- Head beam of a stacker's inner mast: two piston rods push it up, and it lifts two chain sheaves and the mast's two columns.
- Datum: the columns' front face is x = 0, forward positive; y is from the truck's centre.
- Columns: they meet the beam at x = 0, from y = 307 to 352 on each side.
- Rods: 30 mm, with M12 threads in their ends, at x = 52, y = ±338.
- Sheave hangers below: 12 mm plates centred at y = ±238 and ±310, from x = 16 to 68.
- Rib below: 12 mm thick and 43 mm deep, from x = 36 to 48; it is welded to the beam and to both inner hangers, and stiffens the middle between them.
- Carriage stops on top: two M8 screws each, at x = 30 and 68, y = ±285.
- Free room: forward to x = 90, sideways to y = ±390.
- Each rod pushes 15.7 kN at rated load, or 21.4 kN if the carriage jams. Each sheave pulls 15 kN, half on each hanger.
- The shop cuts plate up to 20 mm.
- 200 a year, indoors.

Rods and sheaves nearly line up, so the beam can be a flat plate. The worst section is at the inner hanger's outer face, 94 mm inboard of the rod. The rod's moment less the outer hanger's and the column's leaves about 0.92 kN m. On a 70 x 20 mm section (4,667 mm³) that is about 200 MPa, or 270 with a jammed carriage. S355 bears both, while mild steel would yield in the jam. How many lifts the hangers' welds last at 200 MPa is to be tested. A 15 mm plate would see 350 MPa at rated load, so I use the full 20 mm that the shop can cut.

The plate is 720 mm long and lies from x = 15 to 85. Only at the columns do two tongues reach back to x = 0, for the welds. The ends run 22 mm past the rods' centres.

The rods' holes are 13.5 mm, so the M12 screws have play to suit a welded mast. The four M8 holes for the stops are tapped in the plate. It is laser-cut and coated after welding.

CAD program (FreeCAD, mm):

```python
"""Crosshead."""

import FreeCAD as App
import Part
from FreeCAD import Vector

SIDES = (-1, 1)  # right, left
CLEAR = {3: 3.4, 4: 4.5, 5: 5.5, 6: 6.6, 8: 9, 10: 11, 12: 13.5, 16: 17.5}  # ISO 273 clearance holes
HEAVY = 20
COLUMN_WIDTH = 45
INNER_Y = 352
INNER_EDGE = INNER_Y - COLUMN_WIDTH
CATCH_Y = 285
CATCH_SCREWS = [(30, 0), (68, 0)]
HEAD_X0 = 15
HEAD_X1 = 85
CYLINDER_X = 52
CYLINDER_Y = 338


def holes(diameter, start, end, at):
    return [Part.makeCylinder(diameter / 2, end - start, Vector(x, y, start)) for x, y in at]


half = [(HEAD_X1, -CYLINDER_Y - 22), (HEAD_X0, -CYLINDER_Y - 22), (0, -INNER_Y), (0, -INNER_EDGE), (HEAD_X0, -INNER_EDGE)]
points = [Vector(x, y, 0) for x, y in half + [(x, -y) for x, y in reversed(half)]]
part = Part.Face(Part.makePolygon(points + points[:1])).extrude(Vector(0, 0, HEAVY))

# round the two upright corners at HEAD_X1
corners = [e for e in part.Edges if abs(e.CenterOfMass.x - HEAD_X1) < 0.01 and abs(e.CenterOfMass.y) > CYLINDER_Y]
part = part.makeFillet(10, corners)

part = part.cut(
    holes(CLEAR[12], 0, HEAVY, [(CYLINDER_X, s * CYLINDER_Y) for s in SIDES])
    + holes(8, 0, HEAVY, [(x, s * CATCH_Y) for s in SIDES for x, _ in CATCH_SCREWS])
)

result = part
Part.show(result)
```
